A qualified person must be able to open a locked switch box with a screwdriver, but nobody should do it by hand. This part is turned 12° from outside the door and swings the door hook aside.

Depths are from the inside face of the door's skin:

- Skin: 1.5 mm thick, in front of the datum, with an 11 mm hole.
- Support plate: 0 to 1.5 mm behind, with an 8.3 mm hole in which the part turns. The part must stay captive here.
- Hook: 2 mm thick, from 1.75 mm behind. Its hole is 6.1 mm round with flats 4.6 mm apart, upright while latched. Hook and part stay together for good.

A return spring resists with an estimated 0.2 Nm. The pull on the door goes from the hook into the support plate, not through this part. Dry indoor use, 3,000 a year.

The part is a small stepped pivot, turned from C10C, with its flats and slot milled, then zinc plated. C10C is soft enough for the tenon to be spun over behind the hook, which joins the two permanently.

From the front:

- The head is 10 mm across and 2.5 mm thick. It passes through the door's 11 mm hole but not the support's 8.3 mm one, so it cannot fall inward. It stands only 1.25 mm proud of the door, which gives fingers little to grip.
- The slot is 1.5 mm wide and 1.2 mm deep, and leaves 1.3 mm of head under it. It runs parallel to the flats, so it stands upright while the hook is latched.
- The journal is 8 mm across and 2 mm long: the 1.5 mm support plus 0.25 mm of play on each side. Spinning the tenon over therefore cannot clamp the support.
- The 6 mm tenon has flats 4.5 mm apart, which turn the hook with 0.1 mm of play.

CAD program (build123d, mm):

```python
"""Release screw. z = 0 is the hook's front face, 1.75 mm behind the door skin's inside face; +z points out of the door."""

from build123d import *

def about(width, centre=0):
    return centre - width / 2, centre + width / 2


SHEET = 1.5
PLATE = 2
PLAY = 0.25
PIN = 8
TENON = 6
STAKE = 1.8
TAIL = 2.8
RELEASE_SCREW, RELEASE_FLATS, RELEASE_SLOT = [(PIN, SHEET + 2 * PLAY), (10, 2.5)], 4.5, 1.2
RELEASE_TOP = sum(length for _, length in RELEASE_SCREW)


def block(x, y, z, mode=Mode.ADD):
    with Locations((sum(x) / 2, sum(y) / 2, sum(z) / 2)):
        Box(*(abs(b - a) for a, b in (x, y, z)), mode=mode)


def boss(plane, d, span, *points, mode=Mode.ADD):
    with Locations(plane.offset(sum(span) / 2)), Locations(*points or [(0, 0)]):
        Cylinder(d / 2, abs(span[1] - span[0]), mode=mode)


def staked(steps, grip, blank):
    with BuildPart() as pin:
        z = 0
        for d, length in steps:
            boss(Plane.XY, d, (z, z + length))
            z += length
        shoulder = steps[0][0]
        boss(Plane.XY, shoulder - PIN + TENON, (-grip - (TAIL if blank else 0), 0))
        if not blank:
            boss(Plane.XY, shoulder, (-grip - STAKE, -grip))
            fillet(pin.edges().sort_by(Axis.Z)[0], 1.3)
    return pin.part


blank = False

with BuildPart() as screw:
    add(staked(RELEASE_SCREW, PLATE, blank))
    for side in (1, -1):
        block((side * RELEASE_FLATS / 2, side * PIN), about(PIN), (-10 if blank else -PLATE, 0), Mode.SUBTRACT)
    block(about(1.5), about(12), about(2 * RELEASE_SLOT, RELEASE_TOP), Mode.SUBTRACT)

result = screw.part
```
